- Stands on a robot's base axis, leads the wiring up through the hollow base reducer into the turning turret, and closes the inside of the grease room.
- Heights count up from the base's reducer seat.
- Base, cast iron: a 57 mm bore from −21 to 0, open below.
- Reducer: bore 71 mm up to +55, then its input with a 64 mm bore up to +95, turning at up to 1,200 rpm.
- Turret: a lip seal for a 60 mm shaft at +110 to +118, turning at 33 rpm; its hollow begins at +126, and the tube must open into it.
- A plastic bush snaps into the mouth: neck 49.9 mm, collar 58 mm, and a 50.8 mm bead 3 mm long whose upper edge lies 11 mm under the collar.
- Grease outside, loose wires inside; 5 to 45 °C.
- 1,500 a year.

The tube must stand still and grease-tight between a fast reducer input and the wires. The seal asks for 60 mm outside, which leaves 2 mm all round inside the 64 mm input. The bush asks for a 50 mm bore, so the wall is 5 mm.

It is turned from C45 steel tube and oiled. The foot is 57.08 mm for the 57 mm bore. That press fit holds the tube and keeps grease from creeping down. The step to 60 mm lands on the reducer seat and sets the height. The foot is 21 mm long and ends flush with the underside. Below it the wires bend away sideways into the base, and they twist as the turret turns. A 0.5 mm chamfer on the foot's inner edge could chafe through their insulation, so this edge has a smooth 2 mm radius.

The mouth is at +127, just inside the turret's hollow. A groove of 51.2 mm starts 10.9 mm below it and catches the bush's bead. The turret's seal is pushed on over the mouth, where a 0.5 mm chamfer alone would leave a 59 mm edge, outside the bush's 58 mm collar, that can catch the lip. So the last 4.1 mm taper at 20° to 57 mm, which keeps the edge inside the collar. The full 60 mm still reaches +122, past the seal's end at +118. At 33 rpm the lip slides at only 0.1 m/s, so its track needs no hardening. It is ground without feed to Ra 0.2 to 0.8 µm, since the fine spiral that turning leaves would carry grease past the lip.

The part in CadQuery (millimetres):

```python
"""Cable tube. Heights count from the base's underside; the reducer seat is at z = 95."""

import cadquery as cq

LEAD_IN = 0.5
PRESS = 0.02  # the foot is four times this over its bore

S_OUTPUT_FACE = 95
CABLE_TUBE, CABLE_TUBE_SEAT, CABLE_TUBE_BORE = 60, 57, 50
FOOT_RADIUS = 2  # the wires bend away over the foot's inner edge
MOUTH, MOUTH_TAPER = 57, 4.1  # diameter and length: 20 degrees, to lead the seal's lip on
FOOT = CABLE_TUBE_SEAT + 4 * PRESS
BOTTOM, TOP = 74, 222
BEAD_GROOVE = (CABLE_TUBE_BORE + 1.2, 207, 211.1)

tube = (
    cq.Workplane("XZ")
    .polyline([
        (CABLE_TUBE_BORE / 2, BOTTOM),
        (FOOT / 2, BOTTOM),
        (FOOT / 2, S_OUTPUT_FACE),
        (CABLE_TUBE / 2, S_OUTPUT_FACE),
        (CABLE_TUBE / 2, TOP - MOUTH_TAPER),
        (MOUTH / 2, TOP),
        (CABLE_TUBE_BORE / 2, TOP),
    ])
    .close()
    .revolve(360, (0, 0, 0), (0, 1, 0))
)

# Every outer corner is chamfered: both ends of the full diameter, the mouth and the foot
tube = tube.edges("%CIRCLE").edges(cq.selectors.RadiusNthSelector(-1)).chamfer(LEAD_IN)
tube = tube.faces(">Z").edges().chamfer(LEAD_IN)
tube = tube.faces("<Z").edges(cq.selectors.RadiusNthSelector(-1)).chamfer(LEAD_IN)

# the foot's inner edge gets a radius in place of its chamfer
tube = tube.faces("<Z").edges(cq.selectors.RadiusNthSelector(0)).fillet(FOOT_RADIUS)

groove_diameter, groove_start, groove_end = BEAD_GROOVE
tube = tube.cut(
    cq.Workplane("XY")
    .workplane(offset=groove_start)
    .circle(groove_diameter / 2)
    .extrude(groove_end - groove_start)
)

result = tube
```
